At the foot of each arm hinge on a folding quadcopter, one piece serves both as the arm's lower bearing and as the still half of its detent. It is pressed into a socket 1.8 mm deep in the belly cover: 7.96 mm round, with three flats 3.38 mm from the axis. A 3 mm steel pin passes through it. The arm's 8.3 mm bearing hole turns round it, from 0.3 to 2.3 mm above the socket's rim. Higher up the arm's bore narrows to three flats 3.52 mm from the axis, and these sweep round as the arm swings. There a sliding cam with three lobes, 2.3 mm high on 54 degree ramps, is pressed down with 26 to 43 N. The crests must lie in line with the middles of the socket's flats. The arm leans on the bearing with 17 N, from the rotor's thrust and the cam's spring together. The product needs 240,000 a year and has no lubrication service.

Bearing and detent share one axis, so one acetal moulding does both jobs and keeps them true to each other.

The foot is 8 mm round with three flats at 3.4 mm, which makes a light press of 0.04 mm across. The flats carry the detent's torque, and any of the three positions is right. Above it a collar of 8.15 mm runs in the 8.3 mm hole. It is 2 mm high. Less the chamfers, 17 N over about 1.2 mm of contact is 1.7 MPa.

The lobes must turn inside a bore whose flats come within 3.52 mm of the axis. I therefore trim them to a 6.8 mm circle, which clears the flats at every angle. They rise 2.3 mm with 6 degree lands, to match the sliding cam.

The mould parts under the collar, so no seam runs round the bearing face. The hole is 3.075 mm, close on the pin, so that pin and collar stay concentric.

The model, in build123d:

```python
"""Fixed cam. Its foot is pressed into the belly; its collar is the arm's lower bearing.
z = 0 is the foot's underside, 1.8 below the socket's rim."""

import math
from build123d import *

DRAFT = 0.8
JOURNAL_D = 8.3  # the arm turns on the fixed cam's collar below, and on the pin 14 above it
HINGE_PIN_D = 3
HINGE_PLAY = 0.15
CAM_D = 8
CAM_FLAT = 3.4
CAM_RISE = 2.3
CAM_LOBES = 3
CAM_LAND = 6
CAM_SOCKET = 1.8
FIXED_CAM_H = 3.8
CAM_RAMP = 180 / CAM_LOBES - CAM_LAND


def slope(height, draft=DRAFT):
    return abs(height) * math.tan(math.radians(draft))


def outline(corners, grow=0, z=0):
    """A closed wire through corners (x, y, radius), moved outward by grow."""
    if sum(a[0] * b[1] - b[0] * a[1] for a, b in zip(corners, corners[1:] + corners[:1])) < 0:
        corners = corners[::-1]
    points, bends = [Vector(c[0], c[1], z) for c in corners], []
    for k, point in enumerate(points):
        come, go = (point - points[k - 1]).normalized(), (points[(k + 1) % len(points)] - point).normalized()
        turn = math.atan2(come.cross(go).Z, come.dot(go))
        out = (come + go).normalized().cross(Vector(0, 0, 1))
        tip = point + out * (grow / math.cos(turn / 2))
        r = math.copysign(max(corners[k][2] + grow * math.copysign(1, turn), 0.2), turn) if corners[k][2] else 0
        run = r * math.tan(turn / 2)
        bends.append((tip - come * run, tip - out * (r / math.cos(turn / 2) - r), tip + go * run))
    edges = []
    for bend, following in zip(bends, bends[1:] + bends[:1]):
        if (bend[0] - bend[2]).length > 1e-6:
            edges.append(Edge.make_three_point_arc(*bend))
        edges.append(Edge.make_line(bend[2], following[0]))
    return Wire(edges)


def drafted(corners, z0, z1, grow=0, draft=DRAFT, on=Plane.XY):
    """A prism that has its size at z0 and narrows toward z1."""
    return on * Solid.make_loft([outline(corners, grow, z0), outline(corners, grow - slope(z1 - z0, draft), z1)], ruled=True)


def peg(d, z0, z1, at=(0, 0), draft=DRAFT, on=Plane.XY):
    """A round boss or core pin that has its size at z0 and narrows toward z1."""
    foot = Plane((at[0], at[1], z0), z_dir=(0, 0, z1 - z0))
    if not draft:
        return on * Solid.make_cylinder(d / 2, abs(z1 - z0), foot)
    return on * Solid.make_cone(d / 2, d / 2 - slope(z1 - z0, draft), abs(z1 - z0), foot)


def rod(d, z0, z1, at=(0, 0), on=Plane.XY):
    return peg(d, z0, z1, at, 0, on)


CUT = Mode.SUBTRACT


def cam_room(play, z0, z1, draft=0):
    """The cam's section, round with a flat at each lobe."""
    reach = 2 * CAM_FLAT + play
    flats = [(reach * math.cos(a), reach * math.sin(a), 0) for a in (math.radians(60 + 120 * k) for k in range(CAM_LOBES))]
    with BuildPart() as room:
        add(peg(CAM_D + play, z0, z1, draft=draft))
        add(drafted(flats, z0 - 0.1, z1 + 0.1, 0, draft), mode=Mode.INTERSECT)
    return room.part


def cam_lobes(z):
    """Three teeth with helical flanks, standing on the height z."""
    with BuildPart() as lobe:
        for step in range(7):
            half = CAM_LAND / 2 + CAM_RAMP * (1 - step / 6)
            with BuildSketch(Plane.XY.offset(z + CAM_RISE * step / 6)):
                with BuildLine():
                    inner, outer = (CenterArc((0, 0), r, -half, 2 * half) for r in (1, CAM_D / 2 + 0.5))
                    Line(inner @ 0, outer @ 0)
                    Line(inner @ 1, outer @ 1)
                make_face()
        loft()
    return [Rot(0, 0, 360 * k / CAM_LOBES) * lobe.part for k in range(CAM_LOBES)]


with BuildPart() as lobes:
    add(cam_lobes(FIXED_CAM_H))
    add(peg(2 * CAM_FLAT, FIXED_CAM_H, FIXED_CAM_H + CAM_RISE + 1), mode=Mode.INTERSECT)
with BuildPart() as cam:
    add(cam_room(0, 0, CAM_SOCKET))
    chamfer(cam.edges().group_by(Axis.Z)[0], 0.3)
    add(rod(JOURNAL_D - HINGE_PLAY, CAM_SOCKET, FIXED_CAM_H))
    chamfer(cam.edges().group_by(Axis.Z)[-1], 0.2)
    add(lobes.part)
    add(rod(HINGE_PIN_D + HINGE_PLAY / 2, -1, 10), mode=CUT)

result = cam.part
```
